End rib of a drone's centre body, where a wing plugs on; mid-plane x 464. Datum: y forward, z from the chord plane; mm.

- Skins at y −152/−300/−464/−747: 47/78/70/18 above, 21/36/38/21 below. Nose −117, tail −814.
- Bulkhead tabs, 4 thick: y −152 (z −8 to 24), −439 (−18 to 30), −747 (−1 to 7); 6 thick: −484 (−16 to 30).
- 4 mm shelves, 30 mm tenons: underside z 44 at y −290, −380; z 22 at −530, −625.
- Wing tube Ø34 (−464, 8), pushing up with as much as 1,240 N from the wing's lift and leverage. Rod bush Ø16 (−209, 8).
- Connector 26 × 12 at (−416, 10).
- Fin dowels Ø4: (−605, 12), (−716, 6).
- Lock blocks, 56 long, 22 deep: top z 68.7 at y −209, sloping 13° down forward; z 71 at −464, 7° down aft.
- Facing and fin cover the outside.
- 200 yearly.

Everything that joins body and wing passes through this one plate, so the positions matter more than the strength. The tube's 1,240 N on 34 × 6 mm of wood is 6 MPa.

I use 6 mm plywood, cut by laser. The thickness gives tube, bush and dowels a longer seat. The two fin dowels' holes, 4.1 mm, are drilled in a jig afterwards, since they place the fin.

The slots for the 4 mm bulkheads are 4.3 mm wide, so that three of them and the 6 mm web can enter together. Two notches in the top edge follow the slope of the lock blocks.

Three windows, of 140 × 52, 88 × 34 and 48 × 28 mm, take out weight between the joints. They can be open because facing and fin close them from outside. The plate stops 22 mm short of the trailing edge.

The part in build123d (millimetres):

```python
"""Root rib, drawn flat about its mid-plane: x here is the brief's y, and y the brief's z."""

import math
from bisect import bisect
from functools import cache
from build123d import *

STATIONS = [
    (0, -32, -899, 87, 42, 20),
    (235, -68, -879, 85, 40, 19),
    (470, -118, -812, 78, 35, 16),
    (720, -187, -711, 54, 25, 12),
    (860, -228, -671, 42, 20, 9),
    (1000, -272, -653, 33, 16, 6),
    (1180, -328, -669, 27, 13.5, 3),
    (1360, -387, -706, 24, 12.5, 0),
    (1800, -540, -806, 18, 10.5, 0),
    (2250, -700, -909, 12, 8.5, 0),
]
UP, DOWN = 1, -1
SEAM_X, FIN_T = 467, 3
WING_X = SEAM_X + FIN_T
TRAILING_LAND, TRAILING_SLOPE, TRAILING_RUN = 1, 0.45, 3
SKIN = 1.15
BOND = 0.15
FIT = 0.1
FIN_DOWELS = [(-605, 12), (-716, 6)]
DOWEL_D = 4
LOCK_YS, LOCK_W, LOCK_L, LOCK_H = (-209, -464), 15, 56, 22
TUBE_Y = -464
TUBE_Z = 8
TUBE_D = 34
ROD_Y = -209
BUSH_D = 16
PLUG_Y, PLUG_Z, PLUG_W, PLUG_H = -416, 10, 26, 12
PLY = 4
THICK = 6
FRONT_Y, FRONT_WEB_Y, REAR_WEB_Y, TAIL_Y = -152, -439, -484, -747
TAB_Z = {FRONT_Y: (-8, 24), FRONT_WEB_Y: (-18, 30), REAR_WEB_Y: (-16, 30), TAIL_Y: (-1, 7)}
TRAY_Z = 44
SHELF_Z = 22
TENON = 30
TRAY_TENONS = (-290, -380)
SHELF_TENONS = (-530, -625)


@cache
def faired(column):
    """A natural cubic spline through one column of the stations, alike on both sides."""
    rows = [(-r[0], r[column]) for r in STATIONS[:0:-1]] + [(r[0], r[column]) for r in STATIONS]
    xs, ys = zip(*rows)
    steps = [b - a for a, b in zip(xs, xs[1:])]
    bends = [0.0] * len(xs)
    for _ in range(60):
        for i in range(1, len(xs) - 1):
            turn = (ys[i + 1] - ys[i]) / steps[i] - (ys[i] - ys[i - 1]) / steps[i - 1]
            bends[i] = (6 * turn - steps[i - 1] * bends[i - 1] - steps[i] * bends[i + 1]) / (2 * (steps[i - 1] + steps[i]))

    def value(x):
        i = min(max(bisect(xs, x) - 1, 0), len(steps) - 1)
        b = (x - xs[i]) / steps[i]
        a = 1 - b
        return a * ys[i] + b * ys[i + 1] + ((a ** 3 - a) * bends[i] + (b ** 3 - b) * bends[i + 1]) * steps[i] ** 2 / 6
    return value


def leading(x):
    return faired(1)(x)


def trailing(x):
    return faired(2)(x)


def aerofoil(x, u, side, out=0.0):
    """y and z at the share u * u of the chord (NACA four-digit thickness), lying "out" outside the skin's inner face."""
    high, chord, a = faired(3 if side == UP else 4)(x), leading(x) - trailing(x), u
    if u < 0:
        return leading(x) + out, side * 2.969 * high * u
    z = high * (2.969 * a - 1.26 * a ** 2 - 3.516 * a ** 4 + 2.843 * a ** 6 - 1.036 * a ** 8) + TRAILING_LAND * a * a
    rise = high * (2.969 - 2.52 * a - 14.064 * a ** 3 + 17.058 * a ** 5 - 8.288 * a ** 7) + 2 * TRAILING_LAND * a
    swell = faired(5)(x) / (0.8 ** 4 * 0.2) * (side == DOWN)
    z, rise = z + swell * (a ** 8 - a ** 10), rise + swell * (8 * a ** 7 - 10 * a ** 9)
    past = math.exp(chord * (a * a - 1) / TRAILING_RUN)
    z, rise = z - TRAILING_SLOPE * TRAILING_RUN * math.log(1 + past), rise - TRAILING_SLOPE * 2 * a * chord * past / (1 + past)
    run = math.hypot(rise, 2 * a * chord)
    return leading(x) - chord * a * a + out * rise / run, side * (z + out * 2 * a * chord / run)


def skin_z(x, y, side, out=0.0):
    low, high = 0.0, 1.0
    for _ in range(30):
        u = (low + high) / 2
        low, high = (u, high) if aerofoil(x, u, side, out)[0] > y else (low, u)
    return aerofoil(x, u, side, out)[1]


def at(place, *point):
    return (place * Pos(*point)).position


def facing(origin, z_dir, x_dir=(1, 0, 0)):
    return Plane(origin, x_dir, z_dir).location


def chordwise(x):
    """A rib's plane: its x is the aircraft's y, its y the aircraft's z."""
    return facing((x, 0, 0), (1, 0, 0), (0, 1, 0))


def lock_place(y):
    """On the seam."""
    x = WING_X - LOCK_W / 2
    slope = (skin_z(x, y + LOCK_L / 2, UP) - skin_z(x, y - LOCK_L / 2, UP)) / LOCK_L
    return Pos(WING_X, y, skin_z(x, y, UP, SKIN)) * Rot(math.degrees(math.atan(slope)), 0, 0)


def in_rib(place):
    """A place on the seam as a rib's sketch sees it."""
    return Location((place.position.Y, place.position.Z), place.orientation.X)


LOCKS = [lock_place(y) for y in LOCK_YS]


def reach(place, s, side, thickness, out=-BOND):
    """How far a plate can rise or sink at s before either of its faces meets the skin."""
    return side * min(side * skin_z(p.X, p.Y, side, out) for p in (at(place, s, 0, way * thickness / 2) for way in (1, -1)))


def stations(s0, s1, nose=False):
    return [s1 - (s1 - s0) * (k / 28) ** (2 if nose else 1) for k in range(29)]


def between(upper, lower):
    with BuildSketch() as sketch:
        with BuildLine():
            Spline(*upper)
            Spline(*lower)
            Line(upper[0], lower[0])
            Line(upper[-1], lower[-1])
        make_face()
    return sketch.face()


def former(place, s0, s1, thickness, nose=False, out=-BOND):
    """The outline of a plate that stands between the skins."""
    return between(*([(s, reach(place, s, side, thickness, out)) for s in stations(s0, s1, nose)] for side in (UP, DOWN)))


def rib_outline(x, thickness, aft=None, out=-BOND, short=1.5):
    return former(chordwise(x), trailing(x) + 22 if aft is None else aft, leading(x + thickness / 2) + out - short, thickness, True, out)


def patch(s0, s1, z0, z1, radius=0):
    with BuildSketch() as sketch:
        with Locations(((s0 + s1) / 2, (z0 + z1) / 2)):
            RectangleRounded(abs(s1 - s0), abs(z1 - z0), radius) if radius else Rectangle(abs(s1 - s0), abs(z1 - z0))
    return sketch.face()


def slot(s, thickness, z0, z1):
    return patch(s - thickness / 2 - FIT, s + thickness / 2 + FIT, z0, z1)


def mortises(places, z):
    """For the tenons of a shelf whose underside lies at z."""
    return [slot(s, TENON, z - BOND, z + PLY + BOND) for s in places]


def plate(face, thickness, tabs=(), cuts=(), holes=()):
    """A flat piece, about its middle plane; holes are (x, y, diameter)."""
    with BuildPart() as part:
        with BuildSketch():
            add(face)
            for tab in tabs:
                add(tab)
            for cut in cuts:
                add(cut, mode=Mode.SUBTRACT)
            for x, y, diameter in holes:
                with Locations((x, y)):
                    Circle(diameter / 2, mode=Mode.SUBTRACT)
        extrude(amount=thickness / 2, both=True)
    return part.part


def root_cuts():
    return [patch(PLUG_Y - PLUG_W / 2 - FIT, PLUG_Y + PLUG_W / 2 + FIT, PLUG_Z - PLUG_H / 2 - FIT, PLUG_Z + PLUG_H / 2 + FIT)]


def lock_notches():
    return [in_rib(place) * slot(0, LOCK_L, -LOCK_H, 20) for place in LOCKS]


webs = [slot(y, THICK if y == REAR_WEB_Y else PLY + FIT, z0 - FIT, z1 + FIT) for y, (z0, z1) in TAB_Z.items()]
light = [patch(-390, -250, -20, 32, 16), patch(-590, -502, -24, 10, 12), patch(-700, -652, -14, 14, 12)]  # the facing and the fin close them

result = plate(rib_outline(SEAM_X - THICK / 2, THICK), THICK, (), [*webs, *light, *mortises(TRAY_TENONS, TRAY_Z), *mortises(SHELF_TENONS, SHELF_Z), *root_cuts(), *lock_notches()],
             [(TUBE_Y, TUBE_Z, TUBE_D + 2 * FIT), (ROD_Y, TUBE_Z, BUSH_D + 2 * FIT), *((y, z, DOWEL_D + FIT) for y, z in FIN_DOWELS)])
```
